The middle pad of a spinal traction table supports the pelvis of patients up to 150 kg, lying or sitting on its edge, and needs a cushion between its board and its cover. The board is 264 mm along the table and 608 mm across, with corners of 54 mm radius at the head end and 84 mm at the foot end. Eight tee nuts sit in it, and their 19 mm flanges stand 1.3 mm above its top. A 104 mm wide belt is drawn tight across it and over both side edges, and the pads next to it allow up to 80 mm above the board. A hand upholstery bench makes 120 a year.

A cushion that must keep a heavy pelvis off a hard board should use most of the height on offer, so it is 70 mm thick.

It is cut from a slab of foam with a foam saw, to the board's own outline, 264 × 608 mm with the same corners. The sides of board and foam then form one flush wall, and the cover lies over the joint without a step. Sawing needs no mould, which suits 120 a year, and it doesn't tear soft foam as a router would.

The upper edge is rounded to 12 mm all round. The belt bends over it without a sharp crease, and a patient sitting on the edge feels no ridge. Below the round the sides stay upright for 58 mm, so the cover can be pulled straight down.

The underside is flat and plain, for gluing to the board. It has no pockets for the tee nuts, since the foam gives by the 1.3 mm of their flanges.

The model, in CadQuery:

```python
"""Pelvic foam, in place on its 12 mm board: the origin is the middle of the board's underside, X points to the foot end and Z up."""

import cadquery as cq

WIDTH = 610
BOARD_T = 12
FOAM_T = 70
SKIN = 1
EDGE_R = 12
PELVIC_L = 266
PELVIC_R = (55, 85)

foam = (
    cq.Workplane("XY")
    .workplane(offset=BOARD_T)
    .rect(PELVIC_L - 2 * SKIN, WIDTH - 2 * SKIN)
    .extrude(FOAM_T)
    .edges("|Z and <X")
    .fillet(PELVIC_R[0] - SKIN)
    .edges("|Z and >X")
    .fillet(PELVIC_R[1] - SKIN)
    .faces(">Z")
    .edges()
    .fillet(EDGE_R)
)

result = foam
```
